Background: a magnetised steel roller turns inside a fixed steel pole ring, just above a cutting flame. Loose scale clings to the roller and would creep into the gap between them. Something at the mouth must keep it out.

Requirements:
- Roller shank: 24.8 mm in diameter, up to 10 rpm, either way.
- Pole ring: bore 25.6 mm. Its lower end has a seat 29 mm in diameter and 4 mm deep, open downward, with a 0.5 mm chamfer.
- No contact with the roller; its drive has little grip to spare.
- It must not attract scale itself, and must stand the heat and sparks of the flame.
- It stays in place without screws and can be wiped clean from below.
- Quantity: 400 a year.

A rubber lip would burn and drag, so this is a plain ring with a close gap. Brass isn't magnetic, so it attracts no scale itself; what the roller and the pole pull against its face can be wiped off. It is also soft enough to spare the roller if they touch.

The bore is 25.4 mm, 0.3 mm off the roller all round and tighter than the pole's own 0.4 mm. The outside is 29.06 mm. That 0.06 mm of interference holds the ring in its seat, and could close the bore by about as much, leaving at least 0.27 mm for run-out.

The ring is 4 mm long and ends flush with the pole. Its lower inner edge stays sharp and square, so scale coarser than the gap stops on the face, where it can be wiped off. Finer dust can still creep in, and must be cleaned out when the roller is off. Only the upper outer edge has a chamfer, 0.5 mm, to start the press fit. It is turned from brass tube.

CAD program (CadQuery, mm):

```python
"""Scraper ring. Brass, with a square lip 0.3 mm off the roller: coarse scale stays on its face, where it is wiped off, and out of the magnet's gap."""

import cadquery as cq

LEAD_IN = 0.5  # chamfer on the upper outer edge; the bore stays sharp
PRESS = 0.03  # interference on each side
SCRAPER_D, SCRAPER_BORE, SCRAPER_L = 29, 25.4, 4

seat = SCRAPER_D + 2 * PRESS
scraper = (
    cq.Workplane("XY")
    .circle(seat / 2)
    .extrude(SCRAPER_L)
    .faces(">Z")
    .chamfer(LEAD_IN)
    .faces(">Z")
    .workplane()
    .hole(SCRAPER_BORE)
)

result = scraper
```
